- One stage of a stacked air cylinder that releases a spindle's tool. The stages act on one axis, and each must be short.
- Datum: the front face.
- The part ahead enters with a spigot 55.9 mm across and 1.5 mm long, on which this stage's piston stops.
- The part behind offers a mouth 56 mm wide and 2.5 mm deep, and its own piston must stop against this ring in the same way.
- Piston: 6 mm thick, 6 mm stroke, sealed in a 55 mm bore by an O-ring in a 2.8 mm groove, centred 3.5 mm behind its front.
- The next piston's 13.85 mm stem slides through the ring's rear wall, with air at 6 bar ahead of that wall and none behind.
- Four M4 screws pass on a 90 mm circle, at 45° to the vent.
- The space ahead of the piston breathes through a 4 mm line, 41 mm from the axis.
- Housing at most 110 mm across. One million strokes.
- 3,000 a year.

Length is what each stage costs, so I add it up: 1.5 mm of spigot, 6 mm of stroke and 6 mm of piston put the bore's end at 13.5 mm. Another 2.5 mm of wall makes a 16 mm stage. The ring's own rear spigot thickens that wall to 4 mm, centres the next stage and stops its piston.

Taken as a clamped plate, the wall sees 0.75 × 0.6 × 27.5² / 4² = 21 MPa at its rim under 6 bar. Aluminium bears that, and it keeps a 100 mm ring light. The ring is turned, then drilled and slotted.

The bore's mouth is widened to 56 mm for the spigot ahead, and a short cone leads the piston's O-ring in. The vent slot is cut only 2.5 mm deep, no deeper than that mouth. At full stroke the O-ring's groove stops 3.6 mm from the front face, so the seal never crosses the slot.

A groove in the 14 mm centre hole holds the stem's O-ring.

The model, in build123d:

```python
"""Cylinder ring."""

from math import cos, radians, sin
from build123d import *

EDGE = 0.3
M4_CLEAR = 4.5
SEAL_W = 2
REAR_D = 100
PASSAGE_D = 4
DRAW = 4
RUNNING_GAP = 2
STROKE = DRAW + RUNNING_GAP
BORE_D = 55
STAGE_L = 16
SPIGOT_L = 1.5
PISTON_L = 6
STEM_D = 14
BORE_L = SPIGOT_L + STROKE + PISTON_L
CUP_D = BORE_D + 1
CUP_L = 2.5
STEM_SEAL_AT = (BORE_L + STAGE_L + SPIGOT_L) / 2
STEM_SEAL_D = 16.5
VENT_W = 7
VENT_CIRCLE = 82
VENT_ANGLE = 180
TIES = range(45, 360, 90)
TIE_CIRCLE = 90


def section(*points):
    """Half section through the axis, from (diameter, z) corners."""
    with BuildSketch(Plane.XZ) as sketch:
        Polygon(*[(d / 2, z) for d, z in points], align=None)
    return sketch.sketch


def turned(*rows, mode=Mode.ADD):
    """Revolves rows of (diameter, z) or (diameter, from, to)."""
    points = [(d, z) for d, *places in rows for z in places]
    revolve(section((0, points[0][1]), *points, (0, points[-1][1])), Axis.Z, mode=mode)


def bored(*rows):
    turned(*rows, mode=Mode.SUBTRACT)


def groove(root, mouth, middle, width):
    a, b = middle - width / 2, middle + width / 2
    revolve(section((root, a), (mouth, a), (mouth, b), (root, b)), Axis.Z, mode=Mode.SUBTRACT)


def rims(builder, *corners):
    """The circular edges at these (diameter, z) corners."""
    circles = builder.edges().filter_by(GeomType.CIRCLE)
    return [e for e in circles for d, z in corners if abs(2 * e.radius - d) + (e.arc_center - (0, 0, z)).length < 1e-3]


def polar(circle, angles):
    return [(circle / 2 * cos(radians(a)), circle / 2 * sin(radians(a))) for a in angles]


def axial(circle, angles, z, way):
    """Mouths of holes on a circle; each plane's z points into the metal."""
    return [Plane((x, y, z), z_dir=(0, 0, way)) for x, y in polar(circle, angles)]


def drilled(mouths, d, depth):
    with Locations(*mouths):
        Cylinder(d / 2, depth, align=(Align.CENTER, Align.CENTER, Align.MIN), mode=Mode.SUBTRACT)


def cylinder_cup():
    """Bore, vent and screw holes of one stage."""
    bored((CUP_D, 0, CUP_L), (BORE_D, CUP_L + 1, BORE_L))
    with BuildSketch() as vent:
        with PolarLocations(VENT_CIRCLE / 4, 1, VENT_ANGLE):
            SlotCenterToCenter(VENT_CIRCLE / 2, VENT_W)
    extrude(vent.sketch, CUP_L, mode=Mode.SUBTRACT)
    drilled(axial(TIE_CIRCLE, TIES, 0, 1), M4_CLEAR, STAGE_L)


end = STAGE_L + SPIGOT_L
with BuildPart() as p:
    turned((REAR_D, 0, STAGE_L), (CUP_D - 0.1, STAGE_L, end))
    chamfer(rims(p, (REAR_D, 0), (REAR_D, STAGE_L), (CUP_D - 0.1, end)), EDGE)
    cylinder_cup()
    drilled(axial(VENT_CIRCLE, [VENT_ANGLE], 0, 1), PASSAGE_D, STAGE_L)
    bored((STEM_D, BORE_L, end))
    groove(STEM_SEAL_D, STEM_D, STEM_SEAL_AT, SEAL_W)

result = p.part
```
